The small motor of a solar toy car turns too fast for its wheels. This gear sits on the motor's shaft and gives a 5:1 reduction into a larger one. Distances run along the shaft from the car's middle.

- Large gear: 60 teeth, module 0.5, 20 degrees, shifted inward by 0.3, teeth thinned by 0.15 for backlash, acetal. Its teeth lie from 13.5 to 15.0 and can wander by 0.6.
- Centres: 18 mm, which may close to 17.75.
- Shaft: 2.0 mm, knurled, ending at 17.2. The motor's boss ends at 9.0.
- Stall torque 1.16 mN m, free speed 2,300 rpm.
- It runs dry, in the open, and should catch a child's eye.
- 2,000 a year.

A 5:1 ratio against 60 teeth means 12 teeth. Unshifted, so few would be undercut; they need a shift of (17 - 12) / 17 = 0.29. I take 0.3 outward, which matches the large gear and keeps the centres at 18.

It measures 7.3 mm over the tips and 4.7 at the roots. That leaves 1.4 mm of wall round the bore, which is 1.9 mm, a press fit on the 2.0 mm shaft, with a 0.3 mm lead-in.

PA6 stretches over the knurl without cracking and runs quietly against acetal. It swells a little in damp air, but at this diameter the backlash absorbs it. The load on a tooth is only 1.16 / 3 = 0.39 N. Moulding also gives the colour for nothing, and I choose red.

The gear is 6 mm wide, from 11.2 to the shaft's end at 17.2. That covers the large gear's teeth with more than 1.5 mm on each side, however the axle wanders.

CAD program (build123d, mm):

```python
"""Pinion. z = 0 is its face toward the motor, 11.2 from the car's middle, and z points to the shaft's end."""

import math
from build123d import *

LEAD_IN = 0.3  # on the bore's motor end, where the shaft enters
MODULE = 0.5
PRESSURE_ANGLE = 20
PINION_TEETH = 12
SHIFT = 0.3  # outward on the pinion, inward on the gear
PINION_THINNED = 0.05  # with the large gear's 0.15, 0.2 of backlash in all
TIP_ROOM = 0.3  # between tip and root, so that the centres can close by 0.25
SHAFT_D = 2  # the motor's
PINION_BORE = SHAFT_D - 0.1  # pressed on the motor's knurled shaft
ROOT_R = 0.15
PINION_W = 6
OVER = Rot(180, 0, 0)


def toothed(teeth, shift, thinned):
    """The outline of an involute spur gear, with a tooth toward +x."""
    pitch, pressure = MODULE * teeth / 2, math.radians(PRESSURE_ANGLE)
    base, tip, root = pitch * math.cos(pressure), pitch + MODULE * (1 + shift), pitch - MODULE * (1 - shift) - TIP_ROOM
    thickness = MODULE * (math.pi / 2 + 2 * shift * math.tan(pressure)) - thinned

    def flank(radius, side):
        roll = math.acos(min(base / radius, 1))
        angle = thickness / (2 * pitch) + math.tan(pressure) - pressure - math.tan(roll) + roll
        return Vector(radius * math.cos(angle), side * radius * math.sin(angle))

    foot = base if base > root + ROOT_R else root
    radii = [foot + (tip - foot) * (k / 5) ** 1.5 for k in range(6)]
    with BuildSketch() as tooth:
        with BuildLine():
            Spline([flank(r, -1) for r in radii])
            RadiusArc(flank(tip, 1), flank(tip, -1), tip)
            Spline([flank(r, 1) for r in radii])
            Polyline(flank(foot, 1), flank(root - MODULE, 1), flank(root - MODULE, -1), flank(foot, -1))
        make_face()
    with BuildSketch() as outline:
        Circle(root)
        with PolarLocations(0, teeth):
            add(tooth.sketch)
        fillet([corner for corner in outline.vertices() if abs(Vector(corner).length - root) < 0.001], ROOT_R)
    return outline.sketch


with BuildPart() as pinion:
    extrude(toothed(PINION_TEETH, SHIFT, PINION_THINNED), PINION_W, dir=(0, 0, 1))
    with Locations(OVER):
        CounterSinkHole(PINION_BORE / 2, PINION_BORE / 2 + LEAD_IN, PINION_W, 90)

result = pinion.part
```
